Bearing eye at the outer end of a parallelogram bar, where the bar pivots in the arm's head.
- Datum: the middle of the eye, on the pin's axis.
- The pin is 40 mm across. The head's two plates stand 120 mm apart.
- Inside go two needle bearings, 40 × 50 × 30 mm, and two lip seals, 40 × 50 × 4 mm.
- At each end a bronze thrust washer, 66 mm across and 3 mm thick, runs on a shim of about 1 mm.
- The bar is a 70 mm square steel tube, 8 mm wall, meeting the eye at right angles.
- Radial load: up to 55 kN, slow rocking through 97°.
- Grease must reach both bearings.
- Make 400 a year.

The needles need a round, stiff seat after the bar has been joined on. The eye is therefore turned from thick S355 tube, welded into the bar with stock in its bore, and bored to size afterwards.

An outside of 80 mm leaves a 15 mm wall round the bearings. The 49.94 mm bore grips them. It runs straight through, so both seats are cut in one pass and stay in line.

Each end has a recess, 66.2 mm across and 2.5 mm deep, that centres the shim and washer. The length follows from the head: 120 less two protruding stacks of 1.5 mm and 0.5 mm of end play gives 116.5 mm. The shims take up what welding does to the gap. One M10 × 1 nipple hole at mid-length opens between the two bearings and feeds both.

The part in build123d (millimetres):

```python
"""Head boss."""

from build123d import *

SHRINK = 0.06
END_PLAY = 0.5
LEAD = 1
NIPPLE = (10, 1, 8)
FORK_GAP = 150
BOSS_D = 80
NEEDLE = (40, 50, 30)
THRUST, SHIM, THRUST_SEAT = (40.5, 66, 3), (52, 65, 1), (66.2, 2.5)  # each shim is picked from 0.1 to 2 to suit the fork as welded
BOSS_BORE = NEEDLE[1] - SHRINK
HEAD_GAP = 120
SHOULDER_BOSS_L, HEAD_BOSS_L = (gap - 2 * (THRUST[2] + SHIM[2] - THRUST_SEAT[1]) - END_PLAY for gap in (FORK_GAP, HEAD_GAP))


def outline(corners):
    """A face through corners (x, y) or (x, y, radius)."""
    with BuildSketch() as sketch:
        Polygon(*[c[:2] for c in corners], align=None)
        for x, y, *radius in corners:
            if radius:
                fillet(sketch.vertices().sort_by_distance((x, y, 0))[0], radius[0])
    return sketch.sketch


def half(points):
    """The half section (radius, z) of a round piece."""
    return Plane.XZ * outline(points)


def facing(point, normal):
    return Plane(origin=point, z_dir=normal).location


def grease_way(place, wall):
    with Locations(place):
        Hole(NIPPLE[0] / 2, NIPPLE[2])
        Hole((NIPPLE[0] - NIPPLE[1]) / 2, wall + 2)


BOSS_GREASE_WAY = facing((0, BOSS_D / 2, 0), (0, 1, 0))
length = HEAD_BOSS_L

rim, bore, seat, end = BOSS_D / 2, BOSS_BORE / 2, THRUST_SEAT[0] / 2, length / 2
floor = end - THRUST_SEAT[1]
top = [(rim, end - LEAD), (rim - LEAD, end), (seat, end), (seat, floor), (bore + LEAD, floor), (bore, floor - LEAD)]
with BuildPart() as eye:
    revolve(half(top + [(r, -z) for r, z in reversed(top)]), Axis.Z)
    grease_way(BOSS_GREASE_WAY, rim - bore)

result = eye.part
```
